A robot's wrist swings in a yoke. On one side a reducer carries the yoke; on the other it needs a second support, and that is this part. It is fixed to the wrist housing, an aluminium casting, whose side face is the datum. The face has a 72 mm bore, 8 deep, and six M6 threads on an 85 mm circle.

The yoke turns round the part on a 100 x 125 x 13 ball bearing at 18 to 31 mm from the datum. A 100 x 120 x 8 shaft seal runs at 9 to 17. The reducer's own bearings already fix the yoke endwise.

Through the middle goes a gear cartridge: 50 mm body, and a 72 mm flange that sits 31 mm from the datum, held by four M4 on 62. A gear wheel of 110 mm turns from 40 mm outward. Load: 3 kN at most, oil inside, 150°/s. 300 a year.

The hub is a thick ring between a fixed housing and a slowly swinging yoke. Turned C45 gives a journal that can be ground for both the bearing and the seal.

A 71.95 mm spigot, 7 long, centres it in the housing. The outside then tapers from 97 to 100 mm, which spreads the seal's lip as the hub is pushed into the yoke. Seal and bearing share the 100 mm round. A 106 mm lip behind the bearing shuts it in with 0.3 mm of float; clamped hard, it would work against the reducer's bearings.

The bore is 50 mm for the cartridge, with four M4 threads in the face for its flange. Six M6 screws pass right through the ring. Their heads sit 3 mm deep and reach 37 mm from the housing, so the gear wheel at 40 clears them by 3.

The model, in CadQuery:

```python
"""Cheek hub. z runs outward from the wrist's centre; the housing's side face, the datum, is at z = 45."""

import cadquery as cq

PLAY = 0.05
PITCH = {4: 0.7}
CLEAR = {6: 6.6}
HEAD = {6: 10}  # ISO 4762
BEARINGS = {"6820": (100, 125, 13)}
CHEEK_SEAL = (120, 100, 8)  # outside, bore, width
TONGUE_Y = (-50, 45)
HUB_PILOT = 72
FAR_CHEEK = (52, 107)
SLEEVE_D = 50
SLEEVE_FLANGE = 72
SLEEVE = (32, 76, 80)
EASE = 0.5

CHEEK_SEAL_AT = FAR_CHEEK[0] + 2
CHEEK_BEARING_AT = CHEEK_SEAL_AT + CHEEK_SEAL[2] + 1
HUB_BACK = CHEEK_BEARING_AT + BEARINGS["6820"][2] + 3
HUB_LIP = HUB_BACK - 2.7  # shuts the bearing in, with 0.3 of float
HUB_FRONT = TONGUE_Y[1] - 7

# (diameter, height), both from the low end to the high end
outside = [
    (HUB_PILOT - PLAY - 2 * EASE, HUB_FRONT),
    (HUB_PILOT - PLAY, HUB_FRONT + EASE),
    (HUB_PILOT - PLAY, TONGUE_Y[1]),
    (CHEEK_SEAL[1] - 3, TONGUE_Y[1]),
    (CHEEK_SEAL[1], TONGUE_Y[1] + 4),  # a taper spreads the seal's lip
    (CHEEK_SEAL[1], HUB_LIP),
    (106 - 2 * EASE, HUB_LIP),
    (106, HUB_LIP + EASE),
    (106, HUB_BACK - EASE),
    (106 - 2 * EASE, HUB_BACK),
]
inside = [
    (SLEEVE_D + 2 * EASE, HUB_FRONT),
    (SLEEVE_D, HUB_FRONT + EASE),
    (SLEEVE_D, SLEEVE[1] - EASE),
    (SLEEVE_D + 2 * EASE, SLEEVE[1]),
    (SLEEVE_FLANGE + 6, SLEEVE[1]),
    (SLEEVE_FLANGE + 6, HUB_BACK - EASE),
    (SLEEVE_FLANGE + 6 + 2 * EASE, HUB_BACK),
]

hub = (
    cq.Workplane("XZ")
    .polyline([(d / 2, z) for d, z in outside + inside[::-1]])
    .close()
    .revolve(360, (0, 0, 0), (0, 1, 0))
)

# hub bolts
hub = (
    hub.copyWorkplane(cq.Workplane("XY", origin=(0, 0, HUB_BACK)))
    .polarArray(85 / 2, 30, 360, 6)
    .cboreHole(CLEAR[6], HEAD[6] + 1, HUB_BACK - SLEEVE[1], HUB_BACK - TONGUE_Y[1])
)

# sleeve bolts: the thread, then its deeper tapping drill
for d, depth in ((4, 10), (4 - PITCH[4], 10 + 2 * PITCH[4])):
    hub = (
        hub.copyWorkplane(cq.Workplane("XY", origin=(0, 0, SLEEVE[1])))
        .polarArray((SLEEVE_FLANGE - 10) / 2, 45, 360, 4)
        .hole(d, depth)
    )

result = hub
```
